- Carries the push and pull of a servo across to a bearing that sets the pitch of a helicopter's tail rotor.
- Datum: tail rotor shaft, z outward along it.
- Bearing on the shaft's slider: 25 × 37 × 7 mm, from z 91 to 98. It must be held both ways.
- Servo rod: 18 mm square, ends at z 91, with an M8 thread 70 mm below the shaft and 4 mm behind it. Its guides take the tilting moment.
- A retaining plate 2 mm thick closes the bearing on the z 91 side.
- The slider's arms turn from z 104 outward and travel with this part. So do the pitch links on them, whose ends reach in to z 101.25, 28 to 37 mm from the shaft's axis.
- Load: 800 N along z, 1,400 N peak. Stroke: 8 mm each way.
- Outdoors. Six a year.

The servo pulls 70 mm off the shaft, so this is a short beam in bending. I mill it from 7075 plate as one tapering outline: 53 mm across round the bearing, 26 mm round the servo screw, 10 mm thick. At the edge of the rod the section is 30 × 10 mm, and 800 N × 61 mm / 500 mm³ gives about 100 MPa; the 1,400 N peak gives 170 MPa.

The bearing seat is 36.99 mm and 7 mm deep. Behind it a 3 mm lip with a 33 mm opening stops the outer ring. Four M3 threads on a 45 mm circle hold the retaining plate on the other side, so the yoke can pull as well as push. The outer face ends at z 101, 3 mm short of the turning arms. The link ends, which sweep across the yoke between shaft and servo, would pass a flat face by only 0.25 mm. A push of 1,400 N bends the yoke toward them by more than that, and they could strike it. So the outer face has a groove 2 mm deep, from 27 to 40 mm off the shaft's axis, with the corners at its foot rounded to 1 mm. That leaves 2.25 mm of air. Even an arm of only 30 × 8 mm all along would bend by no more than 1,400 N × (61 mm)³ / (3 × 71,000 MPa × 1,280 mm⁴) = 1.2 mm. The groove leaves a section of 38 × 8 mm, where 800 N × 40 mm / 405 mm³ gives 79 MPa, less than at the rod.

The part in build123d (millimetres):

```python
"""Pitch yoke. Lies across the tail rotor's shaft, which is z; x points up and y forward."""

import math
from build123d import *

UP = (0, 0, 1)
DOWN = (0, 0, -1)
FORE = (1, 0, 0)
LEFT = (0, 1, 0)
PITCH = {3: 0.5, 4: 0.7, 5: 0.8, 6: 1.0, 8: 1.25, 10: 1.5, 12: 1.75}  # ISO 261 coarse
CLEAR = {3: 3.4, 4: 4.5, 5: 5.5, 6: 6.6, 8: 9, 10: 11, 12: 13.5}  # ISO 273 medium
SNUG = 0.01
CUT = Mode.SUBTRACT


def at(x, y, z, way=UP, x_way=None):
    """A place whose z axis points along way."""
    way = Vector(way).normalized()
    x_way = Vector(x_way or (FORE if abs(way.X) < 0.9 else LEFT))
    return Plane((x, y, z), x_way - way * x_way.dot(way), way).location


def circle_of(count, diameter, z, way=UP, first=0, frame=Location()):
    """Places on a bolt circle about the frame's z axis."""
    return [frame * Rot(0, 0, first + 360 * k / count) * at(diameter / 2, 0, z, way) for k in range(count)]


def sunk(places, depth):
    """The same places, depth further into the work."""
    return [place * Pos(0, 0, -depth) for place in places]


def outline(points):
    """A face from corners (x, y) or (x, y, radius)."""
    edges, ends = [], []
    for k, point in enumerate(points):
        here, radius = Vector(point[:2]), point[2] if len(point) > 2 else 0
        back, ahead = ((Vector(points[(k + step) % len(points)][:2]) - here).normalized() for step in (-1, 1))
        half = math.radians(back.get_angle(ahead)) / 2
        if radius and half < math.radians(89.5):
            ends.append((here + back * (radius / math.tan(half)), here + ahead * (radius / math.tan(half))))
            edges.append(Edge.make_three_point_arc(ends[-1][0], here + (back + ahead).normalized() * (radius / math.sin(half) - radius), ends[-1][1]))
        else:
            ends.append((here, here))
    edges += [Edge.make_line(a[1], b[0]) for a, b in zip(ends, ends[1:] + ends[:1]) if (a[1] - b[0]).length > 1e-6]
    return Face(Wire(edges))


def section(points):
    """A half section from corners (radius, z) or (radius, z, chamfer)."""
    corners = []
    for k, point in enumerate(points):
        here = Vector(point[:2])
        steps = (-1, 1) if len(point) > 2 else ()
        corners += [tuple(here + (Vector(points[(k + s) % len(points)][:2]) - here).normalized() * point[2])[:2] for s in steps] or [point]
    return Plane.XZ * outline(corners)


def hole_tool(points):
    return Solid.revolve(section(points), 360, Axis.Z)


def holes(places, diameter, depth, above=1):
    """Plain holes; each place lies on the face, with z pointing out of it."""
    tool = Solid.make_cylinder(diameter / 2, depth + above, Plane((0, 0, -depth)))
    add([tool.moved(place) for place in places], mode=CUT)


def thread_depth(size, grip):
    return round(grip + 1.5 * PITCH[size], 1)


def tapped(places, size, grip, above=1):
    """Blind threads for screws that go in by grip, with the tap drill's run-out."""
    depth, core = thread_depth(size, grip), (size - PITCH[size]) / 2
    bottom = depth + 2 * PITCH[size]
    tool = hole_tool([(0, above), (size / 2, above), (size / 2, -depth), (core, -depth), (core, -bottom), (0, -bottom - 0.6 * core)])
    add([tool.moved(place) for place in places], mode=CUT)


DRIVE_Z = 630  # pinion shaft and tail shaft
RETAINER_T = 2
BRACKET_T = 12
TAIL_ROTOR_X = -2605
TAIL = Pos(TAIL_ROTOR_X, 0, DRIVE_Z)
TAIL_OUT = TAIL * at(0, 0, 0, LEFT, UP)  # z is the product's y, x runs along a blade
BOX_R = 36
SHELF_Z = (DRIVE_Z - BOX_R - BRACKET_T, DRIVE_Z - BOX_R)
ACTUATOR_SIZE = 44
ACTUATOR_Z = SHELF_Z[0] - ACTUATOR_SIZE / 2
SLIDER_BEARING, YOKE_Y = (25, 37, 7), (91, 101)  # 6805; a lip and a retainer shut its outer ring in, a shoulder and a circlip its inner one
YOKE_D = 53
LINK_RELIEF = (27, 40, 2)  # a groove in the outer face, where the pitch links sweep past: its radii and depth
YOKE_RETAINER_SCREWS = circle_of(4, 45, YOKE_Y[0] - RETAINER_T, DOWN, 45)
ACTUATOR = at(TAIL_ROTOR_X - 4, 0, ACTUATOR_Z, LEFT, UP)
YOKE_SCREW = ACTUATOR * at(0, 0, YOKE_Y[1])

(z0, z1), (_, outside, width) = YOKE_Y, SLIDER_BEARING
eye = (TAIL_OUT.inverse() * YOKE_SCREW).position
with BuildPart() as part:
    with BuildSketch(Plane.XY.offset(z0)):
        Circle(YOKE_D / 2)
        with Locations((eye.X, eye.Y)):
            Circle(13)
        make_hull()
    extrude(amount=z1 - z0)
    holes([at(0, 0, z1)], outside - 4, z1 - z0 + 1)
    holes([at(0, 0, z0, DOWN)], outside - SNUG, width)
    holes([at(eye.X, eye.Y, z1)], CLEAR[8], z1 - z0 + 1)
    tapped(sunk(YOKE_RETAINER_SCREWS, RETAINER_T), 3, 6)
    near, far, deep = LINK_RELIEF
    add(Solid.revolve(Plane.XZ * outline([(near, z1 + 1), (far, z1 + 1), (far, z1 - deep, 1), (near, z1 - deep, 1)]), 360, Axis.Z), mode=CUT)

result = part.part
```
